- Tyre for the driven wheel of a 60 kg outdoor robot, 192 mm over the tread.
- Rim: plastic, one piece, with a seat that is symmetrical about the tyre's middle plane. On each side is a channel 150 mm in diameter, from 16.1 to 18.4 mm off that plane. Outside it stands a lip, 156 mm across.
- No air: a foam ring, shaped to suit, fills the tyre and carries the load.
- 600 N upwards and 300 N sideways in a landing.
- 365 N of push at the ground at peak; up to 11 m/s.
- Mud, wet grass, gravel and smooth floors.
- 1,000 a year; worn tyres are replaced together with their rim.

Natural rubber gives grip and tear strength, and it stretches far enough to be fitted to a one-piece rim.

Each bead is 148.5 mm in bore, 1% under its 150 mm seat. It is 2.4 mm thick in a 2.3 mm channel, so the channel nips it while its bond cures. To pass the 156 mm lip it stretches by 5%.

The tread stands 5 mm above its floor. Thirty blocks run round the middle, staggered by half a pitch against thirty on each shoulder, so there is always a block near the ground. Narrow bars, 2 mm wide, run from each middle block out towards the shoulders. The wall under the tread is 1.7 mm thick at the middle, since the foam carries the load.

The beads turn inwards, so the tyre is moulded round a loose core. One bead has to stretch over it by 178.6 / 148.5, a fifth, while still warm.

The model, in CadQuery:

```python
"""Tyre."""

import math
import cadquery as cq

TYRE_R, TYRE_W = 96, 44  # width
BLOCKS = 30
TREAD_FLOOR, SHOULDER_R = 91, 87
BEAD_R, BEAD_Z, LIP_R, LIP_Z = 75, 18.4, 78, 18.7
BEAD_T = 2.4
BEAD_STRETCH = 0.75
SHOULDER_WIDTHS, MIDDLE_WIDTHS, TIE_W = (15.6, 11.4), (14.6, 13.2), 2  # at the root and at the top
TYRE_CAVITY = [(79.8, BEAD_Z - BEAD_T), (81, 20.2, "R1.5"), (88.3, 19, "R5"), (89.3, 0)]
TYRE_WALL = [(TREAD_FLOOR, 0), (90, 17.2, "R4"), (SHOULDER_R, 21.2), (86.8, TYRE_W / 2), (86, TYRE_W / 2), (85.8, 21.4),
             (82, TYRE_W / 2 + 0.3, "R12"), (LIP_R + 0.1, 20.5), (LIP_R + 0.1, LIP_Z)]
TYRE_BEAD = [(BEAD_R, BEAD_Z), (BEAD_R - BEAD_STRETCH, BEAD_Z), (BEAD_R - BEAD_STRETCH, BEAD_Z - BEAD_T)]
SHOULDER_BLOCK = [(SHOULDER_R - 0.5, 21.7), (93.8, 18.8), (95.2, 14.5), (95.5, 7.5), (89, 7), (88.6, 16.5)]
MIDDLE_BLOCK = [(TREAD_FLOOR - 1, 5.3), (TYRE_R, 4.8)]
TIE_BAR = [(TREAD_FLOOR - 1.5, 13), (95, 4.5)]


def mirrored(half):
    """A half outline and its image in z = 0."""
    return half + [(p[0], -p[1], *p[2:]) for p in reversed(half) if p[1]]


def section(points):
    """A half section to revolve about z, its marked corners rounded; the first corner is sharp."""
    path = cq.Workplane("XZ").moveTo(*points[0][:2])
    for k, (x, y, *mark) in enumerate(points[1:], 1):
        if not mark:
            path = path.lineTo(x, y)
            continue
        here, size = cq.Vector(x, y), float(mark[0][1:])
        back, on = ((cq.Vector(*points[i % len(points)][:2]) - here).normalized() for i in (k - 1, k + 1))
        half_angle = back.getAngle(on) / 2
        leg = size / math.tan(half_angle)
        a, b = here + back * leg, here + on * leg
        middle = here + (back + on).normalized() * (size / math.sin(half_angle) - size)
        path = path.lineTo(a.x, a.y).threePointArc((middle.x, middle.y), (b.x, b.y))
    return path.close()


def ring(points):
    return section(points).revolve(360, (0, 0, 0), (0, 1, 0))


def tread_row(profile, widths, first):
    """One block of that section, tapered from root to top, at each pitch round the tyre."""
    root, top = (w / 2 for w in widths)
    wedge = (
        cq.Workplane("XY")
        .polyline([(SHOULDER_R - 1, -root), (TYRE_R, -top), (TYRE_R + 1, 0), (TYRE_R, top), (SHOULDER_R - 1, root)])
        .close()
        .extrude(TYRE_W, both=True)
    )
    block = ring(profile).intersect(wedge).val()
    return cq.Workplane("XY").newObject(
        [block.rotate(cq.Vector(0, 0, 0), cq.Vector(0, 0, 1), first + 360 * k / BLOCKS) for k in range(BLOCKS)]
    )


half = TYRE_WALL + TYRE_BEAD + TYRE_CAVITY
far_shoulder = [(r, -z) for r, z in SHOULDER_BLOCK]  # as the near one
tyre = (
    ring(mirrored(half))
    .union(tread_row(SHOULDER_BLOCK, SHOULDER_WIDTHS, 0))
    .union(tread_row(far_shoulder, SHOULDER_WIDTHS, 0))
    .union(tread_row(mirrored(MIDDLE_BLOCK), MIDDLE_WIDTHS, 180 / BLOCKS))
    .union(tread_row(mirrored(TIE_BAR), (TIE_W, TIE_W), 180 / BLOCKS))
)

result = tyre
```
